Under the round steel deck of a service robot runs an open slot for a laser scanner. This part hides the deck's edge and underside and forms the slot's ceiling. Datum: the deck's top centre, z up, front at −y.

- Deck: 495 mm across, 8 mm thick, lowered in from above, its top flush with this part's edge.
- Outside: in line with the 505 mm drum below.
- Scanner: its top is at z = −41.5; stay above −40.
- Four 16 mm posts pass at (±100, −40) and (±100, 130).
- A 32 mm cable tube is bonded in at (0, −96).
- Three ultrasonic sensors, 49 × 21 mm with round ends, snap in from outside at z = −22: straight ahead and 56 degrees to each side.
- Plastic bosses bonded inside take the deck's screws.
- White, wiped daily, knocked now and then. 50 a year.

One shallow pan does both jobs: its wall hides the deck's edge and its floor is the ceiling of the slot. At 50 a year it is vacuum-formed from ABS on a single-sided tool. ABS also bonds well to the bosses and the tube.

The pan is 39 mm deep, which keeps it 2.5 mm above the scanner. The wall narrows by 1 degree toward the floor, so the pan leaves its tool. Wall and floor are 4.2 mm. At the top that leaves 0.8 mm round the deck.

The outer bottom edge has a 6 mm radius. It ends just below the sensor openings, so these are cut in plain wall. These openings are routed after forming, 0.4 mm larger all round than the sensor. The post holes are 18 mm, to pass posts that another plate locates. The tube's hole has only 0.2 mm of play, for the bond.

The model, in FreeCAD:

```python
"""Rim. A shallow pan round and under the deck. Here z counts from the ground: the deck's top, the brief's datum, is at z = 280."""

import math
import FreeCAD as App
import Part
from FreeCAD import Vector

X = Vector(1, 0, 0)
Z = Vector(0, 0, 1)
SIDES = (1, -1)
BASE_R = 252.5
SKIRT_DRAFT = 1
RIM_Z = (241, 280)
RIM_T = 4.2
RIM_EDGE = (6, 2.5)
SONAR_ANGLES, SONAR_Z, SONAR = (-56, 0, 56), 258, (49, 21)
POST_D = 16
UPPER_POSTS = (100, 85, (0, 45))
RISER = (0, -96)
RISER_D = 32


def sin(angle):
    return math.sin(math.radians(angle))


def cos(angle):
    return math.cos(math.radians(angle))


def tan(angle):
    return math.tan(math.radians(angle))


def polar(r, angle, z=0):
    return Vector(r * cos(angle), r * sin(angle), z)


def corners(x, y, centre=(0, 0)):
    return [(centre[0] + a * x, centre[1] + b * y) for a in SIDES for b in SIDES]


def prism(face, plane, start, end):
    """Extrudes a flat outline between two offsets of a plane."""
    solid = face.translated(Z * start).extrude(Z * (end - start))
    return solid.transformed(plane.toMatrix())


def round_base(angle, z=0, r=BASE_R):
    """A plane that touches the base's side and looks outward."""
    return App.Placement(polar(r, angle - 90, z), App.Rotation(Z, angle) * App.Rotation(X, 90))


def sonar_outline(play=0):
    r = SONAR[1] / 2 + play
    x = SONAR[0] / 2 + play - r
    return Part.Face(Part.Wire([
        Part.LineSegment(Vector(-x, -r, 0), Vector(x, -r, 0)).toShape(),
        Part.Arc(Vector(x, -r, 0), Vector(x + r, 0, 0), Vector(x, r, 0)).toShape(),
        Part.LineSegment(Vector(x, r, 0), Vector(-x, r, 0)).toShape(),
        Part.Arc(Vector(-x, r, 0), Vector(-x - r, 0, 0), Vector(-x, -r, 0)).toShape(),
    ]))


def rim_body(inset=0, above=0):
    low, top = RIM_Z[0] + inset, RIM_Z[1] + above
    r_low, r_top = [BASE_R - inset + (z - RIM_Z[1]) * tan(SKIRT_DRAFT) for z in (low, top)]
    body = Part.makeCone(r_low, r_top, top - low, Vector(0, 0, low))
    edges = [e for e in body.Edges if e.BoundBox.ZMax < low + 0.1]
    return body.makeFillet(RIM_EDGE[bool(inset)], edges)


def rim_openings():
    low, height = RIM_Z[0] - 1, RIM_Z[1] - RIM_Z[0] + 1
    openings = [Part.makeCylinder(POST_D / 2 + 1, height, Vector(x, y, low)) for x, y in corners(*UPPER_POSTS)]
    openings.append(Part.makeCylinder(RISER_D / 2 + 0.1, height, Vector(*RISER, low)))
    return openings


part = rim_body().cut(rim_body(RIM_T, 1))
for opening in rim_openings():
    part = part.cut(opening)
for a in SONAR_ANGLES:
    part = part.cut(prism(sonar_outline(0.4), round_base(a, SONAR_Z), -8, 1))

result = part
Part.show(result)
```
